A floor robot has two push switches under its top plate, and one panel is to work both of them and fill the opening above. Measured from the centre of that opening at the plate's top face, the opening is 49.6 × 20.6 mm with 8.3 mm corners, and the plate is 2.6 mm thick. The switch plungers are 11.5 mm to either side and 3.3 mm down, and travel 0.3 mm; their board lies 5.8 mm down, and its screw heads leave 27.9 mm free to each side. Fingers press with up to 20 N, the panel must not fall out when the robot is turned over, and no tolerance may hold a switch down. We need 50,000 a year.

The panel has to be captive and yet loose, so it is a shallow cap with a flange below the plate. It is moulded in PC, in a plain two-plate mould parted at the flange.

The cap measures 49 × 20 mm, which leaves 0.3 mm all round. Its flange is 1.6 mm wider on each side and 1.1 mm thick, so it laps the plate by 1.3 mm. It lies 0.3 mm below the plate, so the plate can't press the panel onto the switches.

The roof is 1.6 mm thick. Two posts of 2.6 mm hang from it and end on the plungers, 3.3 mm below the top face. A finger on one side rocks the panel onto that switch. At 20 N a post sees about 4 MPa. The switches' own domes push the panel back, so it needs no spring or hinge.

The part in FreeCAD (millimetres):

```python
"""Key panel. The origin lies on the floor under the robot's middle, z up; the centre of the opening at the plate's top face is at (0, -112.5, 83)."""

import math

import FreeCAD as App
import Part
from FreeCAD import Vector

WALL = 2.0
THIN_WALL = 1.6
DRAFT = 0.6
DECK_Z = 73.0  # underside of the top frame
SHOULDER_Z = DECK_Z + WALL
PLATE_Z = 83.0
PLATE_T = 2.6
KEY_Y = -112.5
KEY_SIZE = (49.0, 20.0)
KEY_X = 11.5
KEY_BOARD = (68.0, 18.0, 1.0)
KEY_BOARD_Z = SHOULDER_Z + 1.2
KEY_PLAY = 0.3  # over the panel's flange, so that no tolerance holds a key down


def oblong(x, y, z, w, h, r):
    dx, dy = w / 2 - r, h / 2 - r
    centres = [(x + dx, y + dy), (x - dx, y + dy), (x - dx, y - dy), (x + dx, y - dy)]
    arcs = [
        Part.makeCircle(r, Vector(cx, cy, z), Vector(0, 0, 1), 90 * i, 90 * (i + 1))
        for i, (cx, cy) in enumerate(centres)
    ]
    edges = []
    for arc, following in zip(arcs, [*arcs[1:], arcs[0]]):
        start = arc.valueAt(arc.LastParameter)
        end = following.valueAt(following.FirstParameter)
        edges += [arc, Part.makeLine(start, end)]
    return Part.Wire(edges)


def key_plan(more, z):
    return oblong(0, KEY_Y, z, KEY_SIZE[0] + 2 * more, KEY_SIZE[1] + 2 * more, 8 + more)


def lean(z0, z1):
    return abs(z1 - z0) * math.tan(math.radians(DRAFT))


def prism(more, z0, z1):
    """The key plan, true to size at z0, extruded to z1; its sides lean in by the draft."""
    return Part.makeLoft([key_plan(more, z0), key_plan(more - lean(z0, z1), z1)], True, True)


def post(x, y, d, z0, z1):
    """A round post, true to size at z0, reaching down to z1."""
    return Part.makeCone(d / 2 - lean(z0, z1), d / 2, z0 - z1, Vector(x, y, z1))


under = PLATE_Z - PLATE_T - KEY_PLAY
panel = prism(0, under, PLATE_Z).fuse(prism(1.6, under, under - 1.1))
panel = panel.cut(prism(-1.6, under - 2, PLATE_Z - THIN_WALL))
posts = [post(x, KEY_Y, 2.6, PLATE_Z - 1, KEY_BOARD_Z + KEY_BOARD[2] + 2.5) for x in (KEY_X, -KEY_X)]
panel = panel.multiFuse(posts).removeSplitter()

result = panel
Part.show(result)
```
